On each side of a six-wheeled carrier robot, one lever shares the load between a drive wheel and the castor behind it. Sizes in mm: y runs backwards from the wheel axle, z up from the floor.
- Axle at y 0, z 82.5: flats 14 apart, 25 long, clamped from below by a cap 100 long with two M8 screws 34 apart.
- Pivot tube, 22 seat, at y 150, z 54.5.
- Castor plate bolted up against z 108, M8 at y 236 and 276.
- Spring seat with an 8 stem at y -42, z 108.
- Buffer tops at y -68, z 41.5 and y 314, z 109.5; they must stop it at 3.5 degrees each way.
- Shocks: 750 N at the wheel, 76.5 outboard; 465 N at the castor, y 286, 46.5 outboard.
- One design for left and right; 300 a year.

The lever is milled from 25 mm thick aluminium 6061-T6, as wide as the axle's flats. It is symmetrical about its middle plane, so one piece serves both sides.

The beam runs above the axle and dips to the low pivot, where at least 6.5 mm of metal surrounds the bore. Ahead of the pivot, at y 116, the wheel gives 87 N m on a depth of 29 mm: 25 MPa. Behind it, at y 171, the castor gives 53 N m on 21 mm: 29 MPa. The wheel's offset adds a twist of 57 N m, about 29 MPa in shear over the cap's recess and more beside the screw holes. All are low for this alloy.

A recess 5 mm deep and 100.1 mm long holds the cap against turning. Nose and tail undersides stand 13.5 and 10 mm above their buffers, which gives 3.5 degrees at both ends.

CAD program (CadQuery, mm):

```python
"""Rocker. The axle cap's recess under the nose, pivot low in the middle, castor at the tail; one piece serves both sides."""

import cadquery as cq

WING_Z = 100
WHEEL_D = 165
AXLE_Z = WHEEL_D / 2
ROCKER_T = 25
AXLE_FLATS = 14
CASTOR_Y = 256
PIVOT_Y = 150
PIVOT_Z = 54.5
CAP_SEAT = AXLE_Z + AXLE_FLATS / 2
CAP_L = 100
CAP_SCREWS = 34
CAP_PLAY = 0.1
CAP_RECESS = 5
PAD_T = 8
PAD_SCREWS = 40
NOSE_Y, NOSE_Z, NOSE_TOP, TAIL_Y, TAIL_Z, TAIL_TOP, ROCKER_R = -77, 55, 108, 321, 119.5, 129, 7
ROCKER_OUTLINE = [(NOSE_Y, NOSE_Z), (-59, NOSE_Z), (-59, CAP_SEAT - CAP_RECESS), (66, CAP_SEAT - CAP_RECESS), (116, 94), (PIVOT_Y - 16, 37), (PIVOT_Y + 17, 37),
                  (PIVOT_Y + 21, WING_Z + PAD_T), (288, WING_Z + PAD_T), (298, TAIL_Z), (TAIL_Y, TAIL_Z), (TAIL_Y, TAIL_TOP), (PIVOT_Y, TAIL_TOP), (36, NOSE_TOP), (NOSE_Y, NOSE_TOP)]
SPRING_Y = -42
SEAT_STEM = (8, 3.5)
TUBE_SEAT = 22
ROCKER_SCREWS = [(0, side * CAP_SCREWS / 2) for side in (-1, 1)] + [(0, CASTOR_Y + side * PAD_SCREWS / 2) for side in (-1, 1)]  # x, y


def rocker_outline():
    return (
        cq.Sketch()
        .polygon(ROCKER_OUTLINE + ROCKER_OUTLINE[:1])
        .vertices("not >X")
        .fillet(ROCKER_R)
        .reset()
        .vertices(">X")
        .fillet(2)
        .reset()
    )


cap_recess = cq.Workplane("XY", origin=(0, 0, CAP_SEAT - CAP_RECESS)).box(
    ROCKER_T, CAP_L + CAP_PLAY, CAP_RECESS, centered=(True, True, False)
)

rocker = (
    cq.Workplane("YZ")
    .placeSketch(rocker_outline())
    .extrude(ROCKER_T / 2, both=True)
    .cut(cap_recess)
    .copyWorkplane(cq.Workplane("XY", origin=(0, 0, TAIL_TOP)))
    .pushPoints(ROCKER_SCREWS)
    .hole(8)
    .copyWorkplane(cq.Workplane("XY", origin=(0, 0, TAIL_TOP)))
    .pushPoints([(0, SPRING_Y)])
    .hole(SEAT_STEM[0])
)
for side in (-1, 1):
    face = cq.Plane(origin=(side * ROCKER_T / 2, PIVOT_Y, PIVOT_Z), xDir=(0, 1, 0), normal=(side, 0, 0))
    rocker = (
        rocker.copyWorkplane(cq.Workplane(face))
        .pushPoints([(0, 0)])
        .cskHole(TUBE_SEAT, TUBE_SEAT + 1, 90)  # H7
    )

result = rocker
```
